This is the turning ring of a helicopter's swashplate. It spins at 1,362 rpm round a 20 mm mast, tilts up to 10 degrees, and passes control movements from a still ring below to the blades. We need 40 a year.

Take the tilt centre as z = 0.
- A spherical bearing, 35 mm outside and 12 wide, sits centred there.
- Four link balls, 90 degrees apart, have their centres at radius 32 and z = 0. Their feet need a face at radius 26. M3 × 16 screws enter 5.8 mm beyond that face.
- A thin ball bearing, 40 × 52 × 7, lies from z = −18 to −11 and joins the still ring. A 1.5 mm circlip for a 38.5 mm groove holds it from below.
- The still ring's top is at z = −8, with a 48 mm opening.

Each of three servos can push with 145 N.

Two bearings at different heights make this a stepped sleeve, turned from 7075 aluminium.

The upper rim is 52 mm across, from z = −6 to 6. That gives the link balls their face at radius 26, and stays 2 mm above the still ring. Its bore of 34.96 mm presses onto the spherical bearing. The wall there is 8.5 mm, so screws that enter 5.8 mm stop short of the bearing.

Below, a 43 mm shoulder passes through the 48 mm opening and seats the thin bearing at z = −11. The seat is 40.02 mm for a light press, and a groove 1.6 mm wide takes the circlip.

The lower bore is 31 mm because of the tilt. At 10 degrees the foot, 22 mm down, moves 3.8 mm sideways, and 15.26 − 3.82 − 10 = 1.4 mm stays free beside the mast.

The model, in CadQuery:

```python
"""Swash ring."""

import cadquery as cq

B6808 = (40, 52, 7)
SWASH_Z = 538
STAR_Z = 525
PITCH_R = 32
STAR_T = 10
BALL = (8, 3, 6)

TIGHT, SNUG = 0.04, 0.02  # the interference of a press fit, and of a ball bearing's seat (m6)
EDGE = 0.3  # chamfer of the square outside corners

SWIVEL_BEARING = (20, 35, 12, 29, 16)  # GE20: bore, outside, outer width, ball, inner width
RING_SEAT = STAR_Z - STAR_T / 2 - SWASH_Z
SNAP_RING = (38.5, 2.3, 1.5)
RING_FOOT, RING_GROOVE = RING_SEAT - 4, (RING_SEAT - SNAP_RING[2] - 0.1, RING_SEAT)

seat_r = (B6808[0] + SNUG) / 2
seat_top = RING_SEAT + B6808[2]
shoulder_r = 43 / 2
rim_r = PITCH_R - BALL[2]
bore_r = 31 / 2
pocket_r = (SWIVEL_BEARING[1] - TIGHT) / 2

# Half section as (radius, z): up the outside, then down the bore
SWASH_RING = [
    (seat_r - EDGE, RING_FOOT),
    (seat_r, RING_FOOT + EDGE),
    (seat_r, seat_top),
    (shoulder_r - EDGE, seat_top),
    (shoulder_r, seat_top + EDGE),
    (shoulder_r, -6),
    (rim_r - EDGE, -6),
    (rim_r, -6 + EDGE),
    (rim_r, 6 - EDGE),
    (rim_r - EDGE, 6),
    (pocket_r + EDGE, 6),
    (pocket_r, 6 - EDGE),
    (pocket_r, -6),
    (bore_r + EDGE, -6),
    (bore_r, -6 - EDGE),
    (bore_r, RING_FOOT + EDGE),
    (bore_r + EDGE, RING_FOOT),
]

ring = cq.Workplane("XZ").polyline(SWASH_RING).close().revolve(360, (0, 0, 0), (0, 1, 0))

# Snap ring groove
groove = (
    cq.Workplane("XY")
    .workplane(offset=RING_GROOVE[0])
    .circle(B6808[1] / 2)
    .circle(SNAP_RING[0] / 2)
    .extrude(RING_GROOVE[1] - RING_GROOVE[0])
)
ring = ring.cut(groove)

# Cross holes through both walls
for plane in ("YZ", "XZ"):
    ring = ring.cut(cq.Workplane(plane).circle(3 / 2).extrude(PITCH_R, both=True))

result = ring
```
